Pin for the shoulder and the elbow of a small desktop robot arm, the same at both. It turns with the moving link and runs in the other one. Depths are from the outer face of the link it runs in.

- Running bore: 15.5 mm, ending at 6.9 mm deep, with a 45° countersink 18 mm across at the mouth.
- The moving link is a worm wheel and its plate, solid from 7.0 to 22 mm. The tooth roots lie at 18.5 mm diameter, so a hole for the pin can be up to about 15 mm.
- Nothing stands out at either end.
- About 0.2 mm of end float, set by the pin itself.
- The worm pushes across the pin with up to 100 N, 11 mm deep.
- Slow swings of about 150°, greased.
- Depot staff must be able to take the joint apart without special tools.
- 200 a year.

The end float has to come from the pin, so it seats on a shoulder. The 15.3 mm shank ends at 7 mm depth against the wheel. The 17 mm head, with its 45° underside, then stays 0.1 mm off the countersink however hard the pin is tightened.

A thread holds it in the wheel: 13.8 mm across, 3 mm pitch and 1 mm deep, with 90° flanks. That coarse form prints upright without support. The swings rub the pin both ways and PLA creeps, so the thread alone could work loose: it is kept free of grease and gets a thread lock for plastics that a coin can still undo. A plain 11.6 mm tip fills the rest of the hole and ends flush. The head has a slot 1.8 mm wide and deep for a coin, shaped as an arrow.

It is PLA, printed solid in 0.1 mm layers, head down. The layers lie across the pin, so I check bending. If the pin took the whole tilting moment, about 100 N × 7 mm = 700 N mm, the 11.8 mm thread core would see 700/161 = 4 MPa. That is low for printed PLA.

CAD program (build123d, mm):

```python
"""Pivot bolt. The head's outer face is at z = -11 and the tip points to +z, so the brief's depth is z + 11."""

import functools
import math
from build123d import *

RUN = 0.2  # chamfer of the tip
EDGE = 0.4  # extra length of the arrow's point
SIDE = 11
WHEEL_FACE = 4
BOLT_HEAD_D, BOLT_RIM, BOLT_SHANK_D, BOLT_TIP_D = 17, 0.4, 15.3, 11.6
THREAD_D = 13.8
THREAD_PITCH = 3
THREAD_DEPTH = 1
THREAD_END = 6
SLOT_L = 11.6
SLOT_W = 1.8
SLOT_ARROW = 3.6
SLOT_DEPTH = 1.8
UP = (Align.CENTER, Align.CENTER, Align.MIN)


def level(z):
    return Plane.XY.offset(z)


def outline(points, radii=()):
    """A polygon, its corners rounded."""
    with BuildSketch(mode=Mode.PRIVATE) as sketch:
        with BuildLine():
            Polyline(*points, close=True)
        make_face()
        for point, radius in zip(points, radii):
            if radius:
                fillet(sketch.vertices().sort_by_distance(point)[0], radius)
    face = sketch.face()
    return face if face.normal_at().Z > 0 else -face


def grooves(pitch, root, crest, root_width, flank, start, turns):
    """A right-hand helical groove about z, one solid a turn; it leaves +x at the height start."""
    out = crest + 0.1
    wide = root_width / 2 + (out - root) * math.tan(math.radians(flank))
    section = Face(Wire.make_polygon([(root, 0, -root_width / 2), (out, 0, -wide), (out, 0, wide), (root, 0, root_width / 2)]))
    turn = Solid.sweep(section, Wire([Edge.make_helix(pitch, pitch, root)]), is_frenet=True)
    return [Pos(0, 0, start + k * pitch) * turn for k in range(turns)]


@functools.cache
def pivot_thread(play):
    """The pivot bolt's threaded length; with play, the room for it."""
    crest, more = THREAD_D / 2 + play, 2 * play
    with BuildPart(mode=Mode.PRIVATE) as thread:
        with Locations((0, 0, -WHEEL_FACE - more)):
            Cylinder(crest, WHEEL_FACE + THREAD_END + 2 * more, align=UP)
        if not play:
            chamfer(thread.edges().sort_by(Axis.Z)[-1], THREAD_DEPTH - 0.1)
        for groove in grooves(THREAD_PITCH, crest - THREAD_DEPTH, crest, THREAD_PITCH / 2 - THREAD_DEPTH, 45, -2 * THREAD_PITCH - 0.6, 5):
            add(groove, mode=Mode.SUBTRACT)
    return thread.part


head, shank, under = BOLT_HEAD_D / 2, BOLT_SHANK_D / 2, -SIDE + BOLT_RIM
with BuildPart() as bolt:
    with BuildSketch(Plane.XZ):  # the shoulder seats on the wheel, and the shank runs in the other link
        add(outline([(0, -SIDE), (head, -SIDE), (head, under), (shank, under + head - shank), (shank, -WHEEL_FACE), (0, -WHEEL_FACE)]))
    revolve(axis=Axis.Z)
    add(pivot_thread(0))
    with Locations((0, 0, THREAD_END)):
        Cylinder(BOLT_TIP_D / 2, SIDE - THREAD_END, align=UP)
    chamfer(bolt.edges().sort_by(Axis.Z)[-1], RUN)
    with BuildSketch(level(-SIDE)):  # coin slot, shaped as an arrow
        barb = (SLOT_L - SLOT_ARROW) / 2
        add(outline([(-SLOT_L / 2, -SLOT_W / 2), (barb, -SLOT_W / 2), (barb, -SLOT_ARROW / 2), (SLOT_L / 2 + EDGE, 0), (barb, SLOT_ARROW / 2), (barb, SLOT_W / 2), (-SLOT_L / 2, SLOT_W / 2)]))
    extrude(amount=SLOT_DEPTH, mode=Mode.SUBTRACT)

result = bolt.part
```
